A robot arm stands on a cabinet, and four upright posts carry it. This post takes the right-hand front corner and, turned round, the opposite rear one. Datum: the post's axis, at the top of the foot plate.

- It stands on a 5 mm steel foot plate. An 8 mm steel head plate meets its inboard face, 20 mm from the axis, from 861 to 869 mm up.
- A sheet top cover lies 879 mm up.
- Sheet panels 1.5 mm thick lie against its front, 20 mm from the axis. The front panel has nine M4 screws 10 mm inboard, the first 7 mm up, at a pitch of 108 mm. The side panel has two, 10 mm outboard, at 7 and 871 mm.
- When the arm swings hard, each post takes 200 N sideways at the head, and may give 0.5 mm.
- Panels come off often; their screws can't be reached from inside.

Head plate and panels both lie 20 mm from the axis, so a 40 mm square tube meets them without packing. The wall remains to be chosen.

Held square at both ends, the post gives F L³ / 12 E I. With a 4 mm wall that is 200 x 861³ / (12 x 210,000 x 116,000) = 0.44 mm, with the tube's rounded corners allowed for. A 2 mm wall would give 0.76 mm and fail.

Both figures count on ends that stay square, and the two thin plates don't see to that alone. With its head free to turn, the 4 mm post would give F L³ / 3 E I, four times as much, or 1.75 mm. The screwed-on panels must keep the frame from leaning, so the arm may swing hard only with all of them on. Before the first arm goes on, the frame with its panels is bolted by its foot plate to a firm bed, as a robot on its wheels would tip over. It is then pushed at the head with 800 N, for the four posts together, once sideways and once from the front. If it gives more than 0.5 mm from the front, the side panels get nine screws in each post too; if sideways, the front and rear panels get screws at half the pitch. Then it is pushed again, and no arm goes on until it holds.

The same 4 mm also takes the M4 threads directly, with more than five turns each, so no nuts are needed inside the tube. All eleven holes are in one wall: nine in a row for the front panel, two for the side panel. The seam between the panels then runs down the middle of the post.

S235 tube is sawn to 879 mm, drilled and tapped, and welded into the frame. It is open at both ends.

The model, in FreeCAD:

```python
"""Right frame post. Its drilled wall faces -y.

The post's axis is x = y = 0. z counts from the floor, so the top of the foot plate lies at z = 295.
POST_X and the two SCREW_X count from the middle of the cabinet.
"""

import FreeCAD as App
import Part
from FreeCAD import Vector

DECK_Z = 290
CAB_TOP = 1176
COVER_T = 2
PANEL_SCREW_X = 204
LIP_SCREW_X = 224
PANEL_ROWS = [302 + 108 * k for k in range(9)]
POST, POST_WALL, POST_R, POST_X = 40, 4, 6, 214
FRAME_Z = DECK_Z + 5
POST_TOP = CAB_TOP - COVER_T
Y = Vector(0, 1, 0)


def prism(w, h, r, start, end):
    """An upright bar around the z axis, with rounded corners."""
    box = Part.makeBox(w, h, end - start, Vector(-w / 2, -h / 2, start))
    return box.makeFillet(r, [e for e in box.Edges if e.BoundBox.ZLength > 1])


side = 1

post = prism(POST, POST, POST_R, FRAME_Z, POST_TOP)
# the bore runs 1 mm past both ends
post = post.cut(prism(POST - 2 * POST_WALL, POST - 2 * POST_WALL, POST_R - POST_WALL, FRAME_Z - 1, POST_TOP + 1))
rows = [(PANEL_SCREW_X, z) for z in PANEL_ROWS] + [(LIP_SCREW_X, z) for z in (PANEL_ROWS[0], PANEL_ROWS[-1])]
# the drills run 1 mm past both sides of the wall
holes = [Part.makeCylinder(4 / 2, POST_WALL + 2, Vector(side * (x - POST_X), -POST / 2 - 1, z), Y) for x, z in rows]
post = post.cut(holes)

result = post
Part.show(result)
```
